A robot vacuum cleaner's dock stores its clean water in a tank that users lift out by its lid, fill at the tap and wipe inside.

Datum: outlet axis at the support ribs; x right, y back, z up, mm.
- Hold 3 l; 300,000 a year.
- Ribs: 2 wide, x ±55, y −130 to 40.
- Room: x −91 to 84, y −151 to 65; front right corner radius 46. A Ø7 post at (−90, 62) rises to z 14.
- Outlet: enters a silicone socket, bore 9.5 narrowing to 9.3, floor at z −7, Ø20 flange up to z 0.5; holds a 6 × 10 valve.
- Lid: underside z 118.5 at y −156, falling 2.6° backward. Skirt x −84.8 to 79.8, y −146.8 to 60.8, 8 deep, interrupted from y −68 to −18. Handle well 110 × 75 at (−2.5, −43), down to z 77.
- Two lid tabs carry the tank: y −43, 32 wide, inner faces x −86.9 and 81.9, with 22 wide windows ending 18 below the lid; their tips taper to x −87.9 and 82.9.
- A capacitive sensor, face at y 64, reads at x −68, z 16.

The tank must open fully for wiping and hold its catches to size, so it is injection moulded in ABS rather than blown. At 172 × 215 mm with 3 mm walls it nearly fills the room, and holds about 3.3 l up to its low rear rim, once the handle well is taken off. The rim is cut at the lid's 2.6°.

A channel 2 mm deep and 37 mm wide runs down each long wall for the lid's tabs. Near the top of each channel stands a barb 18 mm wide at its foot, which a tab's window hooks under with about 1 mm of hold. Full, the tank weighs some 3.7 kg, so each barb carries 18 N. Because the channels run on to the floor, the mould half that forms the barbs' undersides draws off downward without slides.

The barbs' undersides lie 17.7 mm below the lid, 0.3 mm above the windows' ends; level with them, the catch would have no play and might not close. The barbs' top outer edges have a bevel of 1 mm, since the tabs' tips would land 0.2 mm on square ones. The tips meet the barbs before the lid's skirt is in the tank to guide them, and the bevel gives them 0.8 mm to spare on each side. The mould half that forms the rim forms the bevels too.

The spigot is 10 mm across and reaches 7 mm below the tops of the ribs. It squeezes into the 9.5 mm socket; its 6 mm bore takes the valve. The socket's flange stands 0.5 mm above the ribs, and an empty tank is too light to press it flat: with a flat underside, the spigot could stop up to 0.5 mm short of the socket's floor. The underside is therefore sunk by 0.8 mm over a 22 mm circle round the spigot, which clears the flange by 0.3 mm and leaves the floor 2.2 mm thick there.

CAD program (FreeCAD, mm):

```python
"""Dock clean water tank.

The origin is on the floor, at the middle of the dock's rear face; the brief's datum lies at (80, -70, 378).
"""

from math import radians, sqrt, tan
import FreeCAD as App
import Part
from FreeCAD import Vector

DRAFT = 0.6
DOCK_W = 338
DOCK_H = 500
DOCK_WALL = 3.5
TANK_WALL = 3
TOWER_DEPTH = 226
FRONT_R = 50
BAND_Z = (372, 498.5)
TOP_SLOPE, TANK_SEAM = 2.6, -10
HANDLE_Y = -113
TAB_W = 32
TAB_CHANNEL = 2
BARB_W = 18
BARB_L = 18
TANK_OUTLET = (80, -70)

UP = Vector(0, 0, 1)


def drafted(corners, start, end):
    """The outline extruded from start, where it has its size, to end, narrowing by the draft.

    The corners (x, y, r) run counter-clockwise, at right angles; r rounds an outer corner.
    """
    inset = abs(end - start) * tan(radians(DRAFT))
    points = [Vector(x, y, 0) for x, y, r in corners]
    count = len(corners)
    faces = []
    ends = []
    for z, less in ((start, 0), (end, inset)):
        level = []
        for i, (x, y, r) in enumerate(corners):
            u = (points[i] - points[i - 1]).normalize()
            v = (points[(i + 1) % count] - points[i]).normalize()
            inward = Vector(-u.y - v.y, u.x + v.x, 0)
            corner = Vector(x, y, z) + inward * less
            radius = r - less if r else 0
            centre = corner + inward * radius
            middle = centre - inward * (radius / sqrt(2))
            level.append((corner - u * radius, middle, corner + v * radius, centre))
        edges = []
        for i in range(count):
            a, middle, b, centre = level[i]
            if corners[i][2]:
                edges.append(Part.Arc(a, middle, b).toShape())
            edges.append(Part.LineSegment(b, level[(i + 1) % count][0]).toShape())
        faces.append(Part.Face(Part.Wire(edges)))
        ends.append(level)

    first, second = ends
    for i in range(count):
        j = (i + 1) % count
        if corners[i][2]:
            side = Part.LineSegment(first[i][0], second[i][0]).toShape()
            faces.append(side.revolve(first[i][3], UP, 90))
        faces.append(Part.Face(Part.makePolygon(
            [first[i][2], first[j][0], second[j][0], second[i][2], first[i][2]])))
    return Part.Solid(Part.Shell(faces))


def rect(x0, x1, y0, y1, z):
    x0, x1 = min(x0, x1), max(x0, x1)
    return Part.makePolygon([Vector(x0, y0, z), Vector(x1, y0, z), Vector(x1, y1, z),
                             Vector(x0, y1, z), Vector(x0, y0, z)])


def top_tilted(shape, z):
    """The top falls toward the back."""
    return shape.rotated(Vector(0, -TOWER_DEPTH, z), Vector(1, 0, 0), -TOP_SLOPE)


# Where the tank's two long walls lie, each with its way out.
TANK_WALLS = [(TANK_SEAM + 1.5, -1), (DOCK_W / 2 - 5.5, 1)]


def channelled_plan(less=0):
    """The tank with a channel in each long wall, for the lid's tabs."""
    x0, x1 = TANK_WALLS[0][0] + less, TANK_WALLS[1][0] - less
    y0, y1 = 5.5 - TOWER_DEPTH + less, -5.5 - less
    c0 = HANDLE_Y - (TAB_W + 5) / 2 - less
    c1 = HANDLE_Y + (TAB_W + 5) / 2 + less
    return [
        (x0, y0, 7 - less),
        (x1, y0, FRONT_R - 5.5 - less),
        (x1, c0, 0), (x1 - TAB_CHANNEL, c0, 0), (x1 - TAB_CHANNEL, c1, 0), (x1, c1, 0),
        (x1, y1, 7 - less),
        (x0, y1, 7 - less),
        (x0, c1, 0), (x0 + TAB_CHANNEL, c1, 0), (x0 + TAB_CHANNEL, c0, 0), (x0, c0, 0),
    ]


def dock_tank():
    z0, z1 = BAND_Z[0] + 6, DOCK_H - DOCK_WALL
    x, y = TANK_OUTLET
    slope = tan(radians(DRAFT))

    tank = drafted(channelled_plan(), z1, z0)

    # barbs, with 0.3 of play in the tabs' windows, and a bevel that leads the tabs' tips over them
    barbs = []
    for wall, out in TANK_WALLS:
        def barb(proud, wide, z):
            return rect(wall - out * (TAB_CHANNEL + 1), wall - out * (TAB_CHANNEL - proud),
                        HANDLE_Y - wide / 2, HANDLE_Y + wide / 2, z)

        for first, second in (
            (barb(1.4, BARB_W, z1 - BARB_L + 0.3), barb(1.6, BARB_W + 2.5, z1 - 1)),
            (barb(1.6, BARB_W + 2.5, z1 - 1), barb(-0.4, BARB_W + 2.5, z1 + 1)),
        ):
            barbs.append(top_tilted(Part.makeLoft([first, second], True, True), z1))
    tank = tank.multiFuse(barbs).removeSplitter()

    # the inside, with all its edges rounded, but for those at the level of its mouth
    floor = z0 + TANK_WALL
    inside = drafted(channelled_plan(TANK_WALL), z1, floor)
    edges = []
    for e in inside.Edges:
        c = e.CenterOfMass
        at_floor = abs(c.z - floor) < 0.01
        at_channel = c.z < z1 - 1 and abs(c.y - HANDLE_Y) < TAB_W
        if at_floor or at_channel:
            edges.append(e)
    tank = tank.cut(inside.makeFillet(0.9, edges))

    above = Part.makeBox(400, 400, 50, Vector(-100, -300, z1))
    tank = tank.cut(top_tilted(above, z1))

    # clears the socket's flange
    tank = tank.cut(Part.makeCone(11, 11 - 0.8 * slope, 0.8, Vector(x, y, z0)))
    outlet = Part.makeCone(5 - 7.8 * slope, 5, 7.8, Vector(x, y, z0 - 7))
    return tank.fuse(outlet).removeSplitter()


hole = Part.makeCylinder(3, 7 + TANK_WALL, Vector(TANK_OUTLET[0], TANK_OUTLET[1], BAND_Z[0] - 1))

result = dock_tank().cut(hole).removeSplitter()
Part.show(result)
```
